House four ejector cartridges inside a gripper's vacuum chamber. Datum: the inner end face; x from the middle, heights from the cartridge axes.

- Cartridges at x ±11 and ±33: 18.9 across, 112 long, suction eyes 22, 50 and 78 in, a 16.5 x 1.5 O-ring in a 16.6 groove 105 in. They enter from the inner end and blow out of the far one through 13 mm.
- Inner end: a manifold, M4 at (±45, ±9).
- Outer end, at 220: a cap with 16 mm exhausts at (±19, 0), M5 at (0, ±6), 4 mm dowels at (±40, 0).
- A silencer block, 79.5 x 89.5 x 23.5, centred 161 in, under a lid with a 2 mm gasket. M3 at x ±22 (108.5 in), ±47 (139, 183) and ±31 (213.5).
- A screen over the eyes: M3 at x ±47, 19 and 89 in.

Room: 107 wide, from 16 below the axes to 19 above, but only to 16.5 above under a 12 mm supply tube that runs lengthwise at x 12. Outside there is up to 750 mbar of vacuum, in the silencer atmosphere. 200 a year.

The housing must keep suction and exhaust apart, so it has two pockets with a 20 mm wall between them. The cartridges cross the first pocket, where their eyes draw, and seal in reamed 19 mm seats in that wall. The O-ring is squeezed to (19 - 16.6) / 2 = 1.2, which is 20 %. The bores in the end wall are 20.5, so the rings pass them untouched.

It is milled from 6061-T6 flat bar, 100 x 30, faced to 26, with both pockets and the M3 holes from the top and the other holes from either end. The underside stays one flat face, which slides in over the chamber's floor.

Each pocket is 23.5 deep and leaves a 2.5 floor. Under the 80 x 90 silencer box, 0.75 bar gives about 0.36 x 0.075 x 80² / 2.5² = 28 MPa. A rebate round the box, 4 wide and 1.5 deep, takes the lid's gasket and squeezes it by a quarter.

The part in CadQuery (millimetres):

```python
"""Ejector housing. Its inner end, where the cartridges go in, lies on y = 0, its outer end on y = -220, and the cartridge axes at z = 25. They cross the suction pocket and blow into the silencer box."""

from math import radians, tan
import cadquery as cq

LEAD = 0.4  # lead-in chamfer of holes
CARBIDE_POINT = 140
FLAT_POINT = 180
SEAL_LEAD, SEAL_LEAD_ANGLE = 0.5, 30  # lead-in of the bores that an O-ring enters
GASKET_GAP = 1.5  # depth left for the lid's 2 mm gasket, as metal meets metal beside it: 25 % squeeze, and 14 % on sheet that is 0.25 thin
GASKET_GROOVE_W = 4
EXHAUST_X = 19
EXHAUST_D = 16
CARTRIDGE_L = 112
OUTLET_D = 13
HOUSING_W, HOUSING_H, HOUSING_Z = 100, 26, 12  # its underside is one flat face, which slides in over the floor of the vacuum chamber
HOUSING_TOP_Z, NOZZLE_Z = HOUSING_Z + HOUSING_H, HOUSING_Z + HOUSING_H / 2
CARTRIDGES, CARTRIDGE_PITCH, CARTRIDGE_PLAY = 4, 22, 0.3  # the play is lengthwise; the air presses them onto their seats
NOZZLE_X = [(line - (CARTRIDGES - 1) / 2) * CARTRIDGE_PITCH for line in range(CARTRIDGES)]
PASSAGE_D, NOZZLE_BORE = 20.5, 19  # a cartridge passes through the end wall and seals in the middle wall
REAM_STOCK, REAM_SHORT = 0.2, 0.5  # a reamed seat ends in a short step of its drilled size
POCKET_DEEP, POCKET_R = 23.5, 6.5
END_WALL, MIDDLE_WALL, CAP_WALL = 12, 20, 14
SUCTION_W, SUCTION_L = 88, 84
BOX_W, BOX_L = 80, 90  # silencer box
MIDDLE_WALL_AT = END_WALL + SUCTION_L
HOUSING_L = MIDDLE_WALL_AT + MIDDLE_WALL + BOX_L + CAP_WALL
SUCTION_AT, BOX_AT = END_WALL + SUCTION_L / 2, HOUSING_L - CAP_WALL - BOX_L / 2
NOZZLE_SEAT_DEEP = CARTRIDGE_L + CARTRIDGE_PLAY - MIDDLE_WALL_AT
EXHAUSTS = [(side * EXHAUST_X, NOZZLE_Z) for side in (-1, 1)]
HOUSING_SCREWS = [(0, NOZZLE_Z + rise) for rise in (-6, 6)]
HOUSING_DOWELS = [(side * 40, NOZZLE_Z) for side in (-1, 1)]
FLANK_X = 47
SCREEN_SCREWS = [(side * FLANK_X, end * 35) for side in (-1, 1) for end in (-1, 1)]
LID_END_Y = 52.5
LID_SCREWS = [(side * x, y) for x, y in ((CARTRIDGE_PITCH, LID_END_Y), (FLANK_X, 22), (FLANK_X, -22), (31, -LID_END_Y)) for side in (-1, 1)]  # clear of the bores
MANIFOLD_SCREWS = [(side * 45, NOZZLE_Z + rise) for side in (-1, 1) for rise in (-9, 9)]
M3, M4, M5 = (3, 0.5, 2.5, 3.4), (4, 0.7, 3.3, 4.5), (5, 0.8, 4.2, 5.5)
LID_THREAD, SCREEN_THREAD, M4_THREAD, TAP_ROOM = 6, 8.5, 10, 2.5  # depth of thread, and of the drilled hole beyond it
DOWEL_SLIP_D = 4.1
DOWEL_DEEP, DOWEL_ROOM = 6, 1.5


def point_length(d, point):
    return d / 2 / tan(radians(point / 2)) if point < FLAT_POINT else 0


def hole_form(*steps, point=CARBIDE_POINT, lead=LEAD, lead_angle=45):
    """A hole down from z = 0 through (diameter, depth) steps, with a chamfered mouth and the drill's point."""
    mouth, (last_d, last_deep) = steps[0][0] / 2, steps[-1]
    corners, top = [(0, 0), (mouth + lead, 0)], lead / tan(radians(lead_angle))
    for d, deep in steps:
        corners += [(d / 2, -top), (d / 2, -deep)]
        top = deep
    corners.append((0, -last_deep - point_length(last_d, point)))
    return cq.Workplane("XZ").polyline(corners).close().revolve(360, (0, 0, 0), (0, 1, 0)).val()


def tapped_form(screw, deep, point=CARBIDE_POINT):
    return hole_form((screw[0], deep), (screw[2], deep + TAP_ROOM), point=point)


def socket_form(d, deep, passage):
    """A reamed, flat-bottomed seat for an O-ring, and the (diameter, depth) passage behind it."""
    return hole_form((d, deep - REAM_SHORT), (d - REAM_STOCK, deep), passage, lead=SEAL_LEAD, lead_angle=SEAL_LEAD_ANGLE)


def on_end(y, facing, spots):
    """Places for holes at (x, z) spots in a face at y that looks toward +Y (1) or -Y (-1)."""
    return [cq.Location((x, y, z), (1, 0, 0), -90 * facing) for x, z in spots]


def pocket(at, width, length, radius, deep):
    """A round-cornered pocket down from the housing's top face, about a station."""
    return (
        cq.Workplane("XY", origin=(0, -at, HOUSING_TOP_Z))
        .rect(width, length)
        .extrude(-deep)
        .edges("|Z")
        .fillet(radius)
    )


def box_pocket(deep, grow=0):
    """A pocket with the plan of the silencer box."""
    return pocket(BOX_AT, BOX_W + 2 * grow, BOX_L + 2 * grow, POCKET_R + grow, deep)


def on_top(at, spots):
    """Places in the housing's top face for spots that count from a station."""
    return [cq.Location((x, y - at, HOUSING_TOP_Z)) for x, y in spots]


def drill(body, form, places):
    for place in places:
        body = body.cut(form.moved(place))
    return body


nozzles = [(x, NOZZLE_Z) for x in NOZZLE_X]
housing = (
    cq.Workplane("XY", origin=(0, -HOUSING_L / 2, HOUSING_Z))
    .box(HOUSING_W, HOUSING_L, HOUSING_H, centered=(True, True, False))
    .cut(pocket(SUCTION_AT, SUCTION_W, SUCTION_L, POCKET_R, POCKET_DEEP))
    .cut(box_pocket(POCKET_DEEP))
    .cut(box_pocket(GASKET_GAP, GASKET_GROOVE_W))
    .cut(cq.Workplane("XZ").pushPoints(nozzles).circle(PASSAGE_D / 2).extrude(MIDDLE_WALL_AT))
)
housing = drill(
    housing,
    socket_form(NOZZLE_BORE, NOZZLE_SEAT_DEEP, (OUTLET_D, MIDDLE_WALL + POCKET_R)),
    on_end(-MIDDLE_WALL_AT, 1, nozzles),
)
housing = drill(housing, tapped_form(M4, M4_THREAD), on_end(0, 1, MANIFOLD_SCREWS))
housing = drill(housing, hole_form((EXHAUST_D, CAP_WALL + TAP_ROOM)), on_end(-HOUSING_L, -1, EXHAUSTS))
housing = drill(housing, hole_form((M5[0], CAP_WALL + TAP_ROOM)), on_end(-HOUSING_L, -1, HOUSING_SCREWS))
housing = drill(housing, hole_form((DOWEL_SLIP_D, DOWEL_DEEP + DOWEL_ROOM)), on_end(-HOUSING_L, -1, HOUSING_DOWELS))
housing = drill(housing, tapped_form(M3, SCREEN_THREAD), on_top(SUCTION_AT, SCREEN_SCREWS))
housing = drill(housing, tapped_form(M3, LID_THREAD), on_top(BOX_AT, LID_SCREWS))

result = housing
```
